- Carries and turns one half of a pool robot's scrubbing brush.
- Positions are distances from the robot's middle plane, along the shaft.
- Inner bearing: an eye of 5.3 bore, whose face is at 7.1. A second shaft enters it from the other side, so this one must stay on its own side of the plane.
- Two brush cores with D-shaped bores, 8.08 with the flat 3.04 from the axis: at 7.3 to 21.5 and 105.5 to 119.7.
- Outer bearing: a bush of 8.3 bore, from 128.25 to 134.15.
- Drive gear with a D-shaped bore, 8.12 with the flat 3.06 from the axis: at 134.5 to 142. It must not wander.
- The shaft goes in from the gear's end.
- 80 rpm, 0.3 Nm; 1.7 Nm if the brush jams.
- Chlorinated or salt water. 60,000 a year.

Stainless 316 stands salt water and serves directly as the journal in plastic bearings. The shaft is turned from 8 mm bright bar, so its main diameter needs no cut.

The inner end is turned down to 5 mm for the eye. Its shoulder at 7.3 stops the shaft from moving inward, and the end stops 0.3 mm short of the middle plane.

Two flats are milled 3 mm from the axis: one up to 120 for both cores, one from 134.5 outward for the gear. Between them the shaft stays round where it runs in the bush. The gear sits against the step where its flat begins.

Two grooves, 5.95 mm in diameter, take retaining clips. The one at 127 stops the shaft on the bush's inner side; the one at 142.1 holds the gear. The inner groove is the weakest section that carries torque: 16 × 1,700 / (π × 5.95³) = 41 MPa when jammed, well within 316.

The model, in build123d:

```python
"""Brush shaft. Its z is the distance from the robot's middle"""

import math
from build123d import *

DRAFT = 0.7
GEAR_X = 134.5
BRUSH_X = 3.5
BRUSH_L = 120
SHAFT_D, SHAFT_FLAT = 8, 3  # the flat's distance from the axis, as on 8 mm gearmotor shafts
JOURNAL_D, JOURNAL_X, CLIP_XS, BRUSH_SHAFT_END = 5, 7.3, (127, 142.1), 145


def peg(d, z0, z1, at=(0, 0), draft=DRAFT):
    """A round boss or hole, d across at z0, that narrows toward z1."""
    far = d / 2 - abs(z1 - z0) * math.tan(math.radians(draft))
    base = Plane((*at, z0), z_dir=(0, 0, z1 - z0))
    return Solid.make_cone(d / 2, far, abs(z1 - z0), base) if draft else Solid.make_cylinder(d / 2, abs(z1 - z0), base)


def hole(d, z0, z1, at=(0, 0)):
    return peg(d, z0, z1, at, 0)


def spun(*points):
    """A section of radii and heights, revolved about z. A third number rounds that corner."""
    face = Face(Wire.make_polygon([(r, 0, z) for r, z, *_ in points]))
    for r, z, radius in (point for point in points if len(point) == 3):
        face = face.fillet_2d(radius, [face.vertices().sort_by_distance((r, 0, z))[0]])
    return Solid.revolve(face, 360, Axis.Z)


def outline(points, radius=0):
    face = Face(Wire.make_polygon(points))
    face = face if face.normal_at().Z > 0 else -face
    return face.fillet_2d(radius, face.vertices()) if radius else face


def oblong(w, h, radius=0, at=(0, 0)):
    return outline([(at[0] + a * w / 2, at[1] + b * h / 2) for a, b in ((-1, -1), (1, -1), (1, 1), (-1, 1))], radius)


def grown(face, by):
    return Face(face.outer_wire().offset_2d(by, Kind.INTERSECTION)) if by else face


def block(face, z0, z1, draft=DRAFT):
    """An outline at z0, drawn to z1, where it is smaller by the draft."""
    if not draft:
        return Solid.extrude(Pos(0, 0, z0) * face, (0, 0, z1 - z0))
    far = grown(face, -abs(z1 - z0) * math.tan(math.radians(draft)))
    return Solid.make_loft([Pos(0, 0, z0) * face.outer_wire(), Pos(0, 0, z1) * far.outer_wire()], ruled=True)


CORE_RECESS = JOURNAL_X - BRUSH_X
BRUSH_SHAFT_X, BRUSH_FLAT_X, CLIP_GROOVE = 0.3, BRUSH_X + BRUSH_L - CORE_RECESS + 0.3, (5.95, 0.8)

r, end, (groove_d, groove_w) = SHAFT_D / 2, BRUSH_SHAFT_END, CLIP_GROOVE
with BuildPart() as shaft:
    add(spun((0, BRUSH_SHAFT_X), (JOURNAL_D / 2 - 0.5, BRUSH_SHAFT_X), (JOURNAL_D / 2, BRUSH_SHAFT_X + 0.5), (JOURNAL_D / 2, JOURNAL_X), (r - 0.5, JOURNAL_X), (r, JOURNAL_X + 0.5),
             (r, end - 0.5), (r - 0.5, end), (0, end)))
    add([hole(SHAFT_D + 1, x, x + groove_w) - hole(groove_d, x, x + groove_w) for x in CLIP_XS], mode=Mode.SUBTRACT)
    add([block(oblong(4, 10, at=(SHAFT_FLAT + 2, 0)), z0, z1, 0) for z0, z1 in ((0, BRUSH_FLAT_X), (GEAR_X, end + 1))], mode=Mode.SUBTRACT)

result = shaft.part
```
